- Carries a robot arm's connections to its control cabinet and air supply, on the back of a sheet-steel box.
- Datum: the box's centre. The box is 444 × 196 outside, with M5 threads at (±204, ±82) and (0, ±82). Its lips leave a mouth 136 high. A foam gasket lies between.
- Three heavy-duty sockets: cut-out 35 × 112, four M4 screws at 32 × 130; with their levers each takes 48 × 152 in front.
- Two G1/4 air fittings, thread Ø13.2, hexagon 22.
- One M6 earth stud.
- A 110 × 90 battery board must come out through the plate without unplugging anything. Its cover is 150 × 130, with four M4 screws at 136 × 116.
- Load: plugs locked and pulled by hand.
- IP54; 200 a year.

All connections share one flat plate, so it can be drawn off with its leads. It is cut by laser from 4 mm mild steel, drilled, tapped and powder coated. The M4 threads are masked from the coating, and so is a circle of 16 mm round the earth stud's hole on the back: the earth lug must meet bare steel there, or the plate may stay unearthed. At that thickness the M4 threads have nearly six turns, and the plate stays stiff between its screws when a plug is pulled.

The sockets stand side by side at −160, −100 and −40. The 60 mm pitch leaves 12 mm between neighbouring levers. Their upper and lower screws, at ±65, just fall inside the box's mouth.

The battery opening is 124 × 104 mm, centred at 70. The board passes it with 7 mm all round, and its cover stays 11 mm clear of the nearest lever. The air fittings lie beyond it at (170, ±30), with the earth stud between them.

CAD program (FreeCAD, mm):

```python
"""Connector plate."""

import FreeCAD as App
import Part
from FreeCAD import Vector

CLEAR = {3: 3.4, 4: 4.5, 5: 5.5, 6: 6.6, 8: 9, 10: 11, 12: 13.5, 16: 17.5}


def grid(width, height, x=0, y=0):
    return [(x + i * width / 2, y + j * height / 2) for i in (-1, 1) for j in (-1, 1)]


def card(width, height, corner, thick, x=0, y=0, z=0):
    box = Part.makeBox(width, height, thick, Vector(x - width / 2, y - height / 2, z))
    return box.makeFillet(corner, [e for e in box.Edges if e.BoundBox.ZLength > thick / 2])


def window(width, height, corner, x, y):
    return card(width, height, corner, LID_THICK + 2, x, y, -1)


def drilled(spots, d):
    return [Part.makeCylinder(d / 2, LID_THICK + 2, Vector(x, y, -1)) for x, y in spots]


BOX_SIZE = (444, 196)
LID_SPOTS = [(u, v) for u in (-204, 0, 204) for v in (-82, 82)]
SOCKET_AT, SOCKET_WINDOW, SOCKET_HOLES = [(-160, 0), (-100, 0), (-40, 0)], (35, 112), (32, 130)  # size 24B bulkhead housings: J1 to J3, J4 to J6, and encoders
AIR_AT = [(170, -30), (170, 30)]
AIR_HOLE = 13.5
EARTH_AT = (170, 0)
BOARD_AT = (70, 0)
BATTERY_WINDOW = (124, 104)
BATTERY_SPOTS = grid(136, 116, *BOARD_AT)
SOCKET_SPOTS = [spot for at in SOCKET_AT for spot in grid(*SOCKET_HOLES, *at)]
LID_THICK = 4

windows = [window(*SOCKET_WINDOW, 3, *at) for at in SOCKET_AT]
windows.append(window(*BATTERY_WINDOW, 8, *BOARD_AT))

holes = drilled(LID_SPOTS, CLEAR[5]) + drilled(AIR_AT, AIR_HOLE) + drilled([EARTH_AT], CLEAR[6])
holes += drilled(SOCKET_SPOTS + BATTERY_SPOTS, 4)  # M4 threads right through the plate

result = card(*BOX_SIZE, 6, LID_THICK).cut(windows + holes)
Part.show(result)
```
